This is the lower half of a pool robot's dry hull: 0.5 bar outside, chlorinated water, 1,000 a year. Positions are from the robot's centre at floor level (x right, y rear, z up).

- Two gear motors, 62 × 62 × 40 mm, output axes along x at y 104, z 133, outer faces at x ±139.5; each motor stands up to z 243. Peak torque is 6 N m, held by an arm on two screws at (±81, 98.5 and 109.5, 204), with 85 N.
- Each output comes in a 36 mm round carrier with an O-ring and, on the hull's side of the plate, a flange 42 mm across and 2.5 mm thick. It sits on a plate that seats at x ±156 with four M6 screws in a 50 mm square.
- The pump motor, 102 mm across, bolts up from below at y 70, z 192, with four screws on a 33 mm radius inside its 80 mm O-ring. Its leads come up through there, and a 16 mm spigot, 3 mm high, centres it in the floor.
- A board, 150 × 72 mm, at z 204, centred on y 106; holes 104 × 62 apart.
- Chassis posts at (±130, 76 and 106, 80).
- A cover closes it at z 215.

Only the gear motors need depth. The hull is therefore a shallow tray with its floor at z 192, and two lobes that go down to z 97. The pump hangs between them.

It is moulded in PBT-GF30, which is stiff and takes up little water. The mould parts at the flange and has a slide for each output. Walls are 3.5 mm. The largest flat is the tray's floor, about 128 × 176 mm. As a clamped plate it sees 0.43 × 0.05 × (128/3.5)² = 29 MPa, and the pump's shield stiffens it further.

The output screws go into blind inserts with about 2.5 mm of wall behind them. Only the pump's screws pass through, inside its O-ring. The flange's groove is 2.8 mm deep for a 3.5 mm cord, a squeeze of 20 percent. The carrier bores open with a 20 degree lead-in that spares their O-rings.

Ribs in the lobes hold each gearbox in line until its shaft is pushed in.

CAD program (CadQuery, mm):

```python
"""Drive housing. No screw passes through its walls but the pump's, which lie inside that motor's O-ring."""

import math
import cadquery as cq

SIDES = (-1, 1)
DRAFT = 1
RIB_DRAFT = 0.5
SEAM = 37
BLEND, ROOT_R = 1.5, 0.8  # inside corners of the mouldings: between walls, and at ribs and seats
PILOT = {3.5: 2.8, 4.2: 3.4, 4.8: 3.9}  # cored holes for thread-forming screws
INSERT_HOLE, INSERT_L = {5: 6.4, 6: 8}, 10  # cored holes for heat-set inserts
ON_TOP, UNDER = (0, 0, 1), (0, 0, -1)
PUMP_Y = 70
FEET, FOOT_Z = [(130, 76), (130, 106)], 80
TRAY = [(-147, 48), (-52, 48), (-30, 24), (30, 24), (52, 48), (147, 48), (147, 152), (-147, 152)]  # at the flange
TRAY_R, TRAY_Z, HOUSING_WALL, FLANGE_Z, FLANGE_W = 14, 192, 3.5, 215, 7
HOUSING_R = HOUSING_WALL + BLEND
LOBE_X, LOBE_Y, LOBE_Z = 88, 60, 97
CORD_AT = 2.5
GROOVE_W = 4.4
GROOVE_DEPTH = 2.8
LID_SCREWS = [(125, 38.5), (72, 38.5), (20, 14.5), (156.5, 64), (155.5, 145), (112, 161.5), (40, 161.5)]
LID_DOWEL = (76, 161.5)
BOARD_Y = 106
BOARD_Z = 204
BOARD_SCREW = (52, 31)
DRIVE_Y, DRIVE_Z, DRIVE_SCREWS = 104, 133, 50
GEARBOX = 62
GEARBOX_X = 139.5
NEST_X, NEST_Z, NEST_PLAY = (107, 130), (125, 146), 0.3  # ribs that hold the gearbox in line until its shaft is in
PAD_X = 156
BOSS_X = 153
CARRIER_D = 36
CARRIER_FLANGE_D = 42
LEAD_IN = (2, 20)
ARM_SCREWS = (81, 5.5)
PUMP_SCREW_R = 33
CORNER_ANGLES = (45, 135, 225, 315)
LEAD_SLOT_R = 29
LEAD_SLOT = (26, 16)


def lean(height, angle=DRAFT):
    return abs(height) * math.tan(math.radians(angle))


def polar(radius, angle, centre=(0, 0)):
    return centre[0] + radius * math.cos(math.radians(angle)), centre[1] + radius * math.sin(math.radians(angle))


def mirrored(half):
    """A whole outline from its right half."""
    return [*half, *((-u, v) for u, v in reversed(half) if u)]


def rectangle(u0, u1, v0, v1):
    return [(u0, v0), (u1, v0), (u1, v1), (u0, v1)]


def group(solids):
    """Several solids, to be joined or cut away at once."""
    return cq.Workplane().newObject(solids)


def outline(points, radius=0, grow=0):
    """A polygon with round corners, grown outward."""
    wire = cq.Wire.makePolygon([cq.Vector(*p) for p in points], close=True)
    if radius:
        wire = wire.fillet2D(radius, wire.Vertices())
    if grow:
        wire = wire.offset2D(grow, "intersection")[0]
    return wire


def drafted(section, start, end, draft=DRAFT):
    """The section at start, narrowing by its draft on the way to end."""
    solid = cq.Solid.extrudeLinear(cq.Face.makeFromWires(section), cq.Vector(0, 0, end - start), draft)
    return solid.moved(cq.Location(cq.Vector(0, 0, start)))


def peg(at, d, length, way=ON_TOP, draft=RIB_DRAFT):
    """A round boss or hole, d across at its root and narrowing by its draft."""
    at, way = cq.Vector(*at), cq.Vector(*way)
    return cq.Solid.makeCone(d / 2, d / 2 - lean(length, draft), length, at, way).rotate(at, at + way, SEAM)


def rib(a, b, root, tip, thick):
    """A straight rib from a to b, thick at its root."""
    side = cq.Vector(a[1] - b[1], b[0] - a[0]).normalized() * (thick / 2)
    a, b = cq.Vector(*a), cq.Vector(*b)
    corners = [a - side, b - side, b + side, a + side]
    return drafted(outline([(c.x, c.y) for c in corners]), root, tip, RIB_DRAFT)


def blended(hollow, radius):
    """The hollow, with a blend round its floor."""
    return cq.Workplane(obj=hollow).faces("<Z").edges().fillet(radius).val()


def inside_corners(part, where=lambda at: True, least=40, hollow=False):
    """The edges at which the part's faces turn inward by that angle or more, and whose middle lies there. A hollow stands for the walls round it."""
    body, corners = part.solids().val(), []
    for edge in body.Edges():
        at = edge.positionAt(0.5)
        if not where(at):
            continue
        faces = edge.ancestors(body, "Face").Faces()
        if len(faces) == 2:
            a, b = (face.normalAt(at) for face in faces)
            # a step across the edge lands in the material only where the faces turn inward
            if a.getAngle(b) > math.radians(least) and body.isInside(at + (a - b) * 0.02) != hollow:
                corners.append(edge)
    return part.newObject(corners)


def insert_hole(at, d, depth, way):
    return peg(at, INSERT_HOLE[d] + 0.08, depth, way)


def lead_in(at, d, way):
    """Opens the mouth of a bore for an O-ring."""
    length, angle = LEAD_IN
    return peg(at, d + 2 * lean(length, angle), length + 0.5, way, angle)


FLOOR_Z = TRAY_Z + HOUSING_WALL
DRIVE_HOLES = [(j * DRIVE_SCREWS / 2, k * DRIVE_SCREWS / 2) for j in SIDES for k in SIDES]
BOARD_HOLES = [(j * BOARD_SCREW[0], k * BOARD_SCREW[1]) for j in SIDES for k in SIDES]
ARM_HOLES = [(s * ARM_SCREWS[0], DRIVE_Y + k * ARM_SCREWS[1]) for s in SIDES for k in SIDES]
FLOOR_BOSSES = [*((x, BOARD_Y + y) for x, y in BOARD_HOLES), *ARM_HOLES]
LUGS = [(s * x, y) for x, y in [*LID_SCREWS, LID_DOWEL] for s in SIDES]


def lobe_plan(side, front):
    return rectangle(*sorted((side * LOBE_X, side * TRAY[6][0])), front, TRAY[6][1])


def housing_form(inset=0):
    lobes = [blended(drafted(outline(lobe_plan(s, LOBE_Y), TRAY_R, -inset), FLANGE_Z, LOBE_Z + inset), HOUSING_R - inset) for s in SIDES]
    tray = blended(drafted(outline(TRAY, TRAY_R, -inset), FLANGE_Z, TRAY_Z + inset), BLEND)  # stays flat round the pump's O-ring
    form = cq.Workplane(obj=tray).union(group(lobes))
    if not inset:
        form = form.union(lobe_roots(lobes, TRAY_Z, -1, BLEND + 1))
    return form


def lobe_roots(lobes, z, way, margin):
    """The blends round the lobes that leave a floor at z that way, as far as that margin from its edge."""
    roots = cq.Workplane(obj=drafted(outline(TRAY, 0, 10), z, z - way * HOUSING_WALL, 0)).union(group(lobes))
    roots = inside_corners(roots, lambda at: abs(at.z - z) < 0.01).fillet(BLEND)
    return roots.intersect(drafted(outline(TRAY, TRAY_R, -margin), z - way, z + way * 2 * BLEND, 5))


def toward_wall(x, y):
    """A point in the tray's wall beside a lug."""
    if abs(x) > TRAY[6][0]:
        return x - math.copysign(12, x), y
    return x, y + (-12 if y > PUMP_Y else 12)


def gearbox_nest(side):
    half, (knee, top) = GEARBOX / 2 + NEST_PLAY, NEST_Z
    seat = mirrored([(half, DRIVE_Z - half), (half + 0.3, knee), (half + 14, top), (half + 14, top + 2)])
    gearbox = (
        cq.Workplane("YZ", origin=(-PAD_X, 0, 0))
        .polyline([(DRIVE_Y + u, v) for u, v in seat])
        .close()
        .extrude(2 * PAD_X)
    )
    return (
        cq.Workplane()
        .union(group([rib((side * x, LOBE_Y), (side * x, TRAY[6][1]), LOBE_Z, top + 1, 2.6) for x in NEST_X]))
        .cut(gearbox)
        .union(group([rib((side * (GEARBOX_X - 0.1), DRIVE_Y + k * 23), (side * TRAY[6][0], DRIVE_Y + k * 23), LOBE_Z, DRIVE_Z + half, 2.8) for k in SIDES]))
    )


room = housing_form(HOUSING_WALL)
for s in SIDES:
    room = room.cut(gearbox_nest(s))
room = room.cut(group([peg((x, y, TRAY_Z), 8, BOARD_Z - TRAY_Z) for x, y in FLOOR_BOSSES]))
room = inside_corners(room, lambda at: at.z < FLOOR_Z + 1, hollow=True).fillet(ROOT_R)

housing = housing_form().union(drafted(outline(TRAY, TRAY_R, FLANGE_W), FLANGE_Z, FLANGE_Z - GROOVE_DEPTH - HOUSING_WALL))
housing = inside_corners(housing, lambda at: at.z > FLOOR_Z).fillet(BLEND)
housing = housing.union(group([peg((x, y, FLANGE_Z), 10, 16, UNDER) for x, y in LUGS]))
housing = housing.union(group([rib((x, y), toward_wall(x, y), FLANGE_Z - 4, FLANGE_Z - 15, 2.4) for x, y in LUGS]))
for s in SIDES:
    root, way = TRAY[6][0] - 4, (s, 0, 0)
    housing = (
        housing
        .union(group([peg((s * x, y, LOBE_Z + 1), 11, LOBE_Z + 1 - FOOT_Z, UNDER) for x, y in FEET]))
        .cut(group([peg((s * x, y, FOOT_Z), PILOT[4.8], LOBE_Z - FOOT_Z - 0.5) for x, y in FEET]))
        .union(peg((s * root, DRIVE_Y, DRIVE_Z), CARRIER_FLANGE_D + 1, BOSS_X - root, way))
        .union(group([peg((s * root, DRIVE_Y + y, DRIVE_Z + z), 2 * INSERT_HOLE[6], PAD_X - root, way) for y, z in DRIVE_HOLES]))
    )
housing = inside_corners(housing, lambda at: LOBE_Z - 1 < at.z < TRAY_Z - 2 * BLEND).fillet(ROOT_R)
housing = housing.cut(room)
for s in SIDES:
    mouth, way = (s * BOSS_X, DRIVE_Y, DRIVE_Z), (-s, 0, 0)
    housing = (
        housing
        .cut(group([peg(mouth, CARRIER_D + 0.25, BOSS_X - GEARBOX_X, way), lead_in(mouth, CARRIER_D + 0.25, way)]))
        .cut(group([insert_hole((s * PAD_X, DRIVE_Y + y, DRIVE_Z + z), 6, INSERT_L + 1, way) for y, z in DRIVE_HOLES]))
        .cut(group([peg((s * x, y, FLANGE_Z), PILOT[4.2], 13.5, UNDER) for x, y in LID_SCREWS]))
        .cut(peg((s * LID_DOWEL[0], LID_DOWEL[1], FLANGE_Z), 4.2, 13.5, UNDER))
    )

# O-ring groove
groove = cq.Workplane(obj=drafted(outline(TRAY, TRAY_R, CORD_AT + GROOVE_W / 2), FLANGE_Z, FLANGE_Z - GROOVE_DEPTH, 0)).cut(
    drafted(outline(TRAY, TRAY_R, CORD_AT - GROOVE_W / 2), FLANGE_Z, FLANGE_Z - GROOVE_DEPTH, 0)
)
housing = housing.cut(groove)
housing = inside_corners(housing, lambda at: abs(at.z - FLANGE_Z + GROOVE_DEPTH) < 0.01).fillet(ROOT_R)

lead_slot = (
    cq.Workplane("XY", origin=(0, PUMP_Y - LEAD_SLOT_R, FLOOR_Z))
    .slot2D(*LEAD_SLOT)
    .extrude(TRAY_Z - FLOOR_Z, taper=DRAFT)
)
housing = (
    housing
    .cut(group([peg((x, y, BOARD_Z), PILOT[3.5], 9, UNDER) for x, y in FLOOR_BOSSES]))
    .cut(group([peg((*polar(PUMP_SCREW_R, a, (0, PUMP_Y)), FLOOR_Z), 4.7, HOUSING_WALL, UNDER) for a in CORNER_ANGLES]))
    .cut(peg((0, PUMP_Y, FLOOR_Z), 16.2, HOUSING_WALL, UNDER))
    .cut(lead_slot)
)

result = housing
```
